Two hot shoes seal cover tape to the edges of carrier tape. Under each lies an anvil that also carries the shoe's pull-down cylinder.

Datum: x along the tape from the head's middle, v outward from the seal's inner edge, heights from the tape's underside.

- A 40 × 0.5 mm rib at 200 °C lands at v 0 to 0.5 with 24 N, true to about 0.1 mm. Tape and pockets slide past.
- The anvil lies in a way across the rail, 76 mm wide and 8 mm deep, and shifts 4 mm along v. A tongue in the way, 5.96 wide and 1.3 high, lies at x 29.
- An M3 adjusting screw acts along v at x 29, height −4. An M4 lock screw stands at x −32, v 12.9 at mid-travel.
- Two 6 mm rods need guiding at x ±8, v 14.5. The cylinder hangs from x ±16.5, same v.
- A sheet guard, cooled by the anvil, stands against v 41, x −12 to 17.
- 300 a year.

Tape rubs along this edge all shift while a rib strikes it at 24 / (40 × 0.5) = 1.2 MPa. So the plate is milled from O1, its nose hardened to 58 HRC, and ground.

- **Nose.** It reaches 0.15 mm inward of the seal, more than the rib's 0.1 mm error, so the whole rib is backed. Its ends taper back over 8 mm to lead pockets past.
- **Thickness.** 8 mm fills the way up to the tape.
- **Sliding.** A groove, 6 mm wide and 1.5 mm deep, fits the tongue right under the adjusting thread, so the screw's push doesn't skew the anvil. The lock screw's slot, 4.5 × 8.5 mm, allows the 4 mm of travel.
- **Rods.** Two 8 mm bores take bronze bushes, which guide the rods close to the shoe.
- **Cylinder.** Two M3 counterbores, 3.5 mm deep, sink its screws below the tape's level.
- **Tail.** A 29 mm wide tongue runs out to v 41, where two M3 threads hold the guard and the steel draws off its heat.

The part in FreeCAD (millimetres):

```python
"""Anvil. Slides across the rail on a tongue, guides the head's rods, and carries the cylinder under it on two sleeves."""

import math

import FreeCAD as App
import Part
from FreeCAD import Vector

PITCH = {3: 0.5, 4: 0.7, 5: 0.8, 6: 1, 8: 1.25, 12: 1.75}
CLEAR = {3: 3.4, 4: 4.5, 5: 5.5, 6: 6.6}
CAP_D = {3: 5.5, 4: 7, 5: 8.5, 6: 10}
M3_SINK = 3.5  # counterbore of an M3 cap screw
LEAST_OVERHANG, CROSS_TRAVEL = -1.6, 4  # of each head past its rail's inner face
RAM_V = 14.5
RAM_RODS = (-8, 8)
RAM_SCREWS = (-16.5, 16.5)
RAM_BUSH_D = 8
ANVIL_L = 76
ANVIL_V = 20.5
ANVIL_H = 8
ANVIL_MARGIN, ANVIL_TAIL_X = 0.15, (-12, 17)  # the anvil reaches inward past the rib; its tail carries the guard
MID_OVERHANG = LEAST_OVERHANG + CROSS_TRAVEL / 2
TONGUE_W, TONGUE_H, SLIDE_LOCK_X, SLIDE_LOCK_V = 6, 1.3, 32, 12.5
KEYWAY_Z = TONGUE_H + 0.2 - ANVIL_H
ADJUSTER_X = 29
ADJUSTER_THREAD_L = 10
HEAD_PLATE_V = (0.3, 40)
GUARD_T = 1
GUARD_GAP = 1
GUARD_SCREWS = (-8, 12)
GUARD_V = (HEAD_PLATE_V[0] - GUARD_GAP - GUARD_T, HEAD_PLATE_V[1] + GUARD_GAP + GUARD_T)
UP = Vector(0, 0, 1)
BACK = Vector(0, 1, 0)


def block(x0, x1, y0, y1, z0, z1):
    return Part.makeBox(x1 - x0, y1 - y0, z1 - z0, Vector(x0, y0, z0))


def drill(shape, points, way, d, depth):
    """Holes that open at the points, on a face that looks that way."""
    for point in points:
        shape = shape.cut(Part.makeCylinder(d / 2, depth, point, way * -1))
    return shape


def tap(shape, points, way, m, depth):
    """Blind threads, with the tap drill three pitches deeper."""
    shape = drill(shape, points, way, m, depth)
    return drill(shape, points, way, m - PITCH[m], depth + 3 * PITCH[m])


def counterbore(shape, points, way, m, depth, sink):
    shape = drill(shape, points, way, CLEAR[m], depth)
    return drill(shape, points, way, CAP_D[m] + (0.5 if m == 3 else 1), sink)


def outline(points):
    """A face through the corners; a third number rounds that corner."""
    corners = [Vector(p[0], p[1], 0) for p in points]
    starts, ends, arcs = [], [], []
    for i, corner in enumerate(corners):
        start, end, arc = corner, corner, None
        if len(points[i]) == 3:
            radius = points[i][2]
            a = (corners[i - 1] - corner).normalize()
            b = (corners[(i + 1) % len(corners)] - corner).normalize()
            half = a.getAngle(b) / 2
            start = corner + a * (radius / math.tan(half))
            end = corner + b * (radius / math.tan(half))
            middle = corner + (a + b).normalize() * (radius / math.sin(half) - radius)
            arc = Part.Arc(start, middle, end).toShape()
        starts.append(start)
        ends.append(end)
        arcs.append(arc)
    edges = []
    for i in range(len(corners)):
        edges.append(Part.LineSegment(ends[i - 1], starts[i]).toShape())
        if arcs[i]:
            edges.append(arcs[i])
    return Part.Face(Part.Wire(edges))


def slot(x, y, travel, d):
    """A slot along y, with its middle at x, y."""
    r, low, high = d / 2, y - travel / 2, y + travel / 2
    return Part.Face(Part.Wire([
        Part.LineSegment(Vector(x + r, low, 0), Vector(x + r, high, 0)).toShape(),
        Part.Arc(Vector(x + r, high, 0), Vector(x, high + r, 0), Vector(x - r, high, 0)).toShape(),
        Part.LineSegment(Vector(x - r, high, 0), Vector(x - r, low, 0)).toShape(),
        Part.Arc(Vector(x - r, low, 0), Vector(x, low - r, 0), Vector(x + r, low, 0)).toShape(),
    ]))


ANVIL_TAP = Vector(ADJUSTER_X, ANVIL_V, -ANVIL_H / 2)
GUARD_SEATS = [Vector(x, GUARD_V[1], -ANVIL_H / 2) for x in GUARD_SCREWS]

x, (left, right), back = ANVIL_L / 2 - 0.3, ANVIL_TAIL_X, GUARD_V[1] - GUARD_T
down = Vector(0, 0, -ANVIL_H)
tail = [(right, ANVIL_V, 3.5), (right, back, 1), (left, back, 1), (left, ANVIL_V, 3.5)]
part = outline([(-x, 1), (8 - x, -ANVIL_MARGIN), (x - 8, -ANVIL_MARGIN), (x, 1), (x, ANVIL_V, 1), *tail, (-x, ANVIL_V, 1)]).extrude(down)
part = part.cut(block(ADJUSTER_X - TONGUE_W / 2, ADJUSTER_X + TONGUE_W / 2, -ANVIL_MARGIN, ANVIL_V, -ANVIL_H, KEYWAY_Z))
part = part.cut(slot(-SLIDE_LOCK_X, SLIDE_LOCK_V + MID_OVERHANG, CROSS_TRAVEL, CLEAR[4]).extrude(down))
part = counterbore(part, [Vector(x, RAM_V, 0) for x in RAM_SCREWS], UP, 3, ANVIL_H, M3_SINK)
part = drill(part, [Vector(x, RAM_V, 0) for x in RAM_RODS], UP, RAM_BUSH_D, ANVIL_H)
part = tap(part, [seat - BACK * GUARD_T for seat in GUARD_SEATS], BACK, 3, 8)
part = tap(part, [ANVIL_TAP], BACK, 3, ADJUSTER_THREAD_L + 1)

result = part.removeSplitter()
Part.show(result)
```
